The body of a self-sealing helium coupling houses the valve and is drawn onto a port by a captive nut. Distances run from its rear face.

- Rear fitting: 25 mm shoulder that seats on the rear face, 7/8-20 UNEF male thread from 2 to 8 mm, tightened to 60 N m, then a 20.0 mm nose to 13.2 mm with an O-ring standing 20.9 mm across at 9.8 to 12.2 mm.
- Valve plate: 19.9 mm across, 2 mm thick, stopped with its front face at 15.3 mm.
- Valve sleeve: 17.4 mm, at full diameter from 20.1 to 32.5 mm when shut, sliding back 4.5 mm. Seal: O-ring 17.17 x 1.78 mm.
- Port gasket: at 33.8 mm, takes a ring 21 x 17.5 mm.
- Nut: its lip passes on at 23.5 mm bore, then closes to 20.8 mm between 20 and 23 mm. It pulls forward with 11.8 kN.
- 1 inch spanner; helium at 24 bar; 6,000 a year.

Tightening governs this piece, so it is 42CrMo4, turned from 25.4 mm hexagon bar and zinc plated.

The nut pulls on a 23.2 mm shoulder, which the open 23.5 mm lip can pass. Behind it the neck is 20.4 mm, 0.2 mm a side clear of the closed lip. With a 0.15 mm broken edge, 72 mm² bears the 11.8 kN at 164 MPa.

The thinnest wall is 1.4 mm, over the rear thread. Tightening the rear fitting presses about 13.5 kN through the rear face, which has 79 mm² inside its broken edge, or 170 MPa.

Inside, a cone from 21.1 to 20.1 mm leads the rear O-ring into its bore. A step at 15.3 mm stops the valve plate. The sleeve runs in a 17.5 mm bore, and its O-ring groove lies at 25.5 to 27.9 mm. The sleeve's full diameter covers that span at both ends of travel: 20.1 to 32.5 mm shut, 15.6 to 28.0 mm pushed back.

CAD program (FreeCAD, mm):

```python
"""Coupling body."""

import math
import FreeCAD as App
import Part
from FreeCAD import Vector

EDGE = 0.3  # broken edges
BREAK = 0.15  # on edges that seal or carry load
GLAND_H, GLAND_W = 1.4, 2.4  # squeezes the O-rings 21%
PLAY = 0.1
HEX_AF = 25.4  # 1 inch spanner
JOINT_THREAD = 22.23
JOINT_MINOR = 21.1
RELIEF_W = 2
JOINT_BORE = 20.1
ADAPTER_GLAND_Z = 9.8
BODY_D, BODY_L, BODY_CORNERS, BODY_HEX = 25, 19.5, 27.8, (6.5, 14.5)
NECK_D, FLANGE_D, FLANGE_Z = 20.4, 23.2, (23.1, 30.5)  # the shoulder that the nut pulls on
FACE_D, FACE_Z = 21, 33.8  # seats on the port's flat gasket
BODY_THREAD_L, BODY_RELIEF_D, BODY_GLAND_Z = 6.8, 22.4, 25.5
BASE_Z = 13.3
BASE_T = 2
SLEEVE_D = 17.4
BASE_TOP = BASE_Z + BASE_T


def turned(points):
    """A solid of revolution about Z, from the (radius, z) corners of its profile."""
    corners = [Vector(0, r, z) for r, z in points]  # the seam falls on a flat of the hexagon
    profile = Part.Face(Part.makePolygon(corners + corners[:1]))
    return profile.revolve(Vector(0, 0, 0), Vector(0, 0, 1), 360)


def corner_chamfer(flats, corners):
    """The diameter at which a hexagon's 30 degree chamfer starts, and its length."""
    face = flats - 0.4
    return face, (corners - face) / 2 * math.tan(math.radians(30))


def hexagon(flats, corners, z0, z1):
    """A length of hexagon bar, its corners turned down and chamfered."""
    face, drop = corner_chamfer(flats, corners)
    bar = turned([(0, z0), (face / 2, z0), (corners / 2, z0 + drop), (corners / 2, z1 - drop), (face / 2, z1), (0, z1)])
    radius = flats / 2 / math.cos(math.radians(30))
    points = [Vector(radius * math.cos(math.radians(a)), radius * math.sin(math.radians(a)), z0) for a in range(0, 360, 60)]
    prism = Part.Face(Part.makePolygon(points + points[:1])).extrude(Vector(0, 0, z1 - z0))
    return bar.common(prism)


def gland(mouth, floor, z):
    """The corners of an O-ring groove, from z upward."""
    edge = mouth + math.copysign(BREAK, floor - mouth)
    return [(mouth, z - BREAK), (edge, z), (floor, z), (floor, z + GLAND_W), (edge, z + GLAND_W), (mouth, z + GLAND_W + BREAK)]


barrel, neck, flange, nose, bore, guide = (d / 2 for d in (BODY_D, NECK_D, FLANGE_D, FACE_D, JOINT_BORE, SLEEVE_D + PLAY))
thread, relief_end = JOINT_THREAD / 2, BODY_THREAD_L + RELIEF_W

# barrel, neck for the nut's lip, flange and nose
outside = turned([
    (0, 0), (barrel - EDGE, 0), (barrel, EDGE), (barrel, BODY_L - EDGE), (barrel - EDGE, BODY_L), (neck, BODY_L),
    (neck, FLANGE_Z[0]), (flange - BREAK, FLANGE_Z[0]), (flange, FLANGE_Z[0] + BREAK), (flange, FLANGE_Z[1] - EDGE),
    (flange - EDGE, FLANGE_Z[1]), (nose, FLANGE_Z[1]), (nose, FACE_Z - EDGE), (nose - EDGE, FACE_Z), (0, FACE_Z),
])

# thread, relief, seal bore, step for the valve plate, guide bore with its O-ring groove
inside = turned([
    (0, 0), (thread, 0), (thread, BODY_THREAD_L), (BODY_RELIEF_D / 2, BODY_THREAD_L), (BODY_RELIEF_D / 2, relief_end),
    (JOINT_MINOR / 2, relief_end), (bore, ADAPTER_GLAND_Z), (bore, BASE_TOP), (guide + EDGE, BASE_TOP),
    (guide, BASE_TOP + EDGE), *gland(guide, SLEEVE_D / 2 + GLAND_H, BODY_GLAND_Z),
    (guide, FACE_Z - 2 * EDGE), (guide + EDGE, FACE_Z), (0, FACE_Z),
])

body = hexagon(HEX_AF, BODY_CORNERS, *BODY_HEX).fuse(outside).removeSplitter()

result = body.cut(inside)
Part.show(result)
```
